- Stiffens a 3 mm steel floor under a seat lift and steadies the feet of its two guide shafts.
- Datum: midway between the shafts, on the floor; y points to the rear.
- Shafts: 25 mm, at x = ±90, screwed to the floor from below. Each pushes sideways with up to 1.2 kN.
- Two lugs for the actuator stand on the base: inner faces at x = ±10.2, each 6 mm thick, from y = 10 to 46. They press down with up to 2,500 N.
- The floor hangs from two upright stays with inner faces at x = ±134.
- A cut-out in the floor begins at y = -36; behind, there is room to y = 100.
- The moving bearings come down to 15 mm above the floor.
- 120 a year.

The actuator pushes down midway between the stays, where the thin floor would sag. A 10 mm plate of S235, welded on, takes the bending: 2,500 N × 268 mm / 4, over a section of 106 × 10 mm, is 95 MPa. It leaves 5 mm under the bearings at their lowest.

The plate is 244 mm long, so it ends 12 mm short of each stay and leaves room to weld. It runs from y = -26 to 80, which puts the lugs within 1 mm of its middle line, so the push hardly twists it.

Two 25.3 mm holes surround the shafts. The screws from below hold the shafts down; the plate's edges take the sideways push, at 5 MPa. The outline and both holes are cut by laser in one go, with 8 mm corners.

The model, in CadQuery:

```python
"""Lift base."""

import cadquery as cq

SHAFT_D = 25
SHAFT_X = 90
LIFT_BASE_T = 10

result = (
    cq.Workplane("XY")
    .center(0, (80 - 26) / 2)
    .rect(2 * (SHAFT_X + 32), 80 + 26)
    .extrude(LIFT_BASE_T)
    .edges("|Z")
    .fillet(8)
    .cut(
        cq.Workplane("XY")
        .pushPoints([(x, 0) for x in (-SHAFT_X, SHAFT_X)])
        .circle((SHAFT_D + 0.3) / 2)
        .extrude(LIFT_BASE_T)
    )
)
```
